We need a cover for the electronics on top of an outdoor drone; 1,000 a year. Heights count from its lower edge, which a 2 mm sponge strip, squeezed to 1.3 mm, seals to the body's rim. With x fore and aft, that rim is symmetrical: an arc through (155, 0) to (147, 37), straight lines to (134, 44) and (103, 97), then an arc through (0, 106). Six bays, 55 mm wide, stand out to radius 151 at 30, 90, 150, 210, 270 and 330 degrees; the two at the sides widen to 75 mm at radius 92. In each bay a post with an M3 thread ends at radius 141.5, height 5. Inside are a flight controller, 64 x 44 mm around x = 6, topping out at 22.7, a 50 mm satellite receiver at x = -86, up to 17.7, and a radio at x = 80, up to 16.7. Both radios must work through the cover, in sun and drizzle. It carries no flight load.

Two antennas sit underneath, so metal and carbon fibre are out. ASA stands up to sunlight and moulds well, and 1,000 a year pays for the mould. With no flight load, a 2 mm skin is enough.

The sides lean in 20 degrees and the six tabs lean more, so the part leaves the mould straight up without slides. A ridge, 84 mm wide and 53.5 mm high in the middle, stiffens the roof and falls towards nose and tail, staying above the satellite receiver.

Each tab has a boss that stands on its post at height 5. The screw therefore clamps 3 mm of solid plastic against metal, and the sponge is squeezed to 1.3 mm however hard someone tightens. The heads sit in recesses at height 8, and an M3 x 8 screw reaches 5 mm into the post.

The model, in build123d:

```python
"""Canopy."""

import math
from functools import cache
from build123d import *

ARMS = (30, 90, 150, 210, 270, 330)
SIDE_ARMS = (90, 270)
NOSE_X, SIDE_Y = 155, 106
HULL_CORNERS = ((147, 37), (134, 44), (103, 97))
BAY_R, BAY_BACK, BAY_HALF, BAY_FLARE = 151, 92, 27.5, 10
M3_CLEAR = 3.4
SKIN = 2
CANOPY_LEAN, ROOF_END, SHOULDER_FALL = 20, 165, 0.33
ROOF_MIDDLE = (42, 50, 3.5, 55, 41.5)  # ridge: half width, height, crown; its foot: half width, height
ROOF_ENDS = (31.5, 14, 2, 37, 7)
TAB_TIP_H, TAB_RISE, TAB_TIP_LEAN, TAB_SIDE_LEAN = 9, 9, 24, 36
EDGE_BLEND, RIDGE_BLEND = 2, 6
CANOPY_SCREW_R, CANOPY_SEAT, CANOPY_POST = 141.5, 8, 5
MIN_Z = (Align.CENTER, Align.CENTER, Align.MIN)


def slope(degrees):
    return math.tan(math.radians(degrees))


def inset(points, distances):
    """An anticlockwise polygon with each side moved in: by one distance, or by one for each side."""
    count = len(points)
    distances = distances if isinstance(distances, tuple) else (distances,) * count
    sides = []
    for k, (a, distance) in enumerate(zip(points, distances)):
        b = points[(k + 1) % count]
        length = math.dist(a, b)
        nx, ny = (a[1] - b[1]) / length, (b[0] - a[0]) / length
        sides.append((nx, ny, nx * a[0] + ny * a[1] + distance))
    corners = []
    for (a, b, c), (d, e, f) in zip(sides[-1:] + sides, sides):
        corners.append(((c * e - b * f) / (a * e - b * d), (a * f - c * d) / (a * e - b * d)))
    return corners


def flat(points):
    return Face(Wire.make_polygon(points))


def hull_outline(z, shrink):
    """The body's plan without its bays: round nose, tail and flanks, and flats for the corner arms."""
    quarter = [(NOSE_X, 0), *HULL_CORNERS, (0, SIDE_Y)]
    half = quarter + [(-x, y) for x, y in quarter[-2:0:-1]]
    p = [(x, y, z) for x, y in inset(half + [(-x, -y) for x, y in half], shrink)]
    edges = []
    for k in range(0, 16, 4):
        edges += [Edge.make_three_point_arc(p[k - 1], p[k], p[k + 1]), Edge.make_line(p[k + 1], p[k + 2]), Edge.make_line(p[k + 2], p[k + 3])]
    return Face(Wire(edges))


def bay_plan(angle):
    back, flare = (BAY_BACK, BAY_FLARE) if angle in SIDE_ARMS else (BAY_BACK + 24, 0)
    return [(back, -BAY_HALF - flare), (BAY_R, -BAY_HALF), (BAY_R, BAY_HALF), (back, BAY_HALF + flare)]


def turned(radius, angle, x=0, y=0):
    """A point at that radius and angle, moved on by x along the radius and y across it."""
    c, s = math.cos(math.radians(angle)), math.sin(math.radians(angle))
    return ((radius + x) * c - y * s, (radius + x) * s + y * c)


CANOPY_HOLES = [turned(CANOPY_SCREW_R, a) for a in ARMS]


def roof_section(x, ridge, wall):
    half, top, crown, foot, foot_z = ridge
    edge = SIDE_Y + 10
    right = [(edge, -40), (edge, foot_z - SHOULDER_FALL * (edge - foot)), (foot, foot_z), (half, top)]
    p = [(x, y, z) for y, z in inset(right + [(0, top + crown)] + [(-y, z) for y, z in right[::-1]], wall)]
    section = Face(Wire([*(Edge.make_line(p[k - 1], p[k]) for k in (0, 1, 2, 3)), Edge.make_three_point_arc(*p[3:6]), *(Edge.make_line(p[k - 1], p[k]) for k in (6, 7, 8))]))
    return section.fillet_2d(RIDGE_BLEND, [corner for corner in section.vertices() if abs(corner.Y) < SIDE_Y])


def tab_outlines(angle, wall):
    """Foot and top of the tab over an arm's bay. The top rises toward the middle."""
    def ring(z):
        side, tip = (z * slope(lean) + wall / math.cos(math.radians(lean)) for lean in (TAB_SIDE_LEAN, TAB_TIP_LEAN))
        return [(x, y, z) for x, y in inset(bay_plan(angle), (side, tip, side, 0))]
    tip = ring(TAB_TIP_H - wall)
    back = ring(TAB_TIP_H - wall + (tip[1][0] - tip[0][0]) * slope(TAB_RISE))
    return [Rot(0, 0, angle) * flat(points) for points in (ring(-bool(wall)), [back[0], tip[1], tip[2], back[3]])]


@cache
def canopy_form(wall):
    """The outside of the canopy; with a wall, the room in it."""
    lean, thick = slope(CANOPY_LEAN), wall / math.cos(math.radians(CANOPY_LEAN))
    with BuildPart() as form:
        loft([hull_outline(z, thick + z * lean) for z in (-bool(wall), ROOF_MIDDLE[1] + 6)], ruled=True)
        loft([roof_section(-ROOF_END, ROOF_ENDS, thick), roof_section(0, ROOF_MIDDLE, wall), roof_section(ROOF_END, ROOF_ENDS, thick)], mode=Mode.INTERSECT)
        if not wall:
            skirt = [face for face in form.faces() if 0 < face.normal_at().Z < 0.6]
            fillet([edge for face in skirt for edge in face.edges() if edge.bounding_box().min.Z > 1], EDGE_BLEND)
        for angle in ARMS:
            with BuildPart() as tab:
                loft(tab_outlines(angle, wall), ruled=True)
                if not wall:
                    fillet(tab.edges().filter_by_position(Axis.Z, 1, ROOF_MIDDLE[1]), EDGE_BLEND)
    return form.part


def ring(outside, bore, height):
    with BuildPart() as part:
        Cylinder(outside / 2, height, align=MIN_Z)
        Hole(bore / 2)
    return part.part


with BuildPart() as canopy:
    add(canopy_form(0))
    add(canopy_form(SKIN), mode=Mode.SUBTRACT)
    with Locations(*[(x, y, CANOPY_POST) for x, y in CANOPY_HOLES]):
        Cone(4.3, 4.5, CANOPY_SEAT - CANOPY_POST + 1, align=MIN_Z)
        Cylinder(M3_CLEAR / 2, 10, mode=Mode.SUBTRACT)
    with Locations(*[(x, y, CANOPY_SEAT) for x, y in CANOPY_HOLES]):
        Cone(3.1, 3.4, 4, align=MIN_Z, mode=Mode.SUBTRACT)

result = canopy.part
```
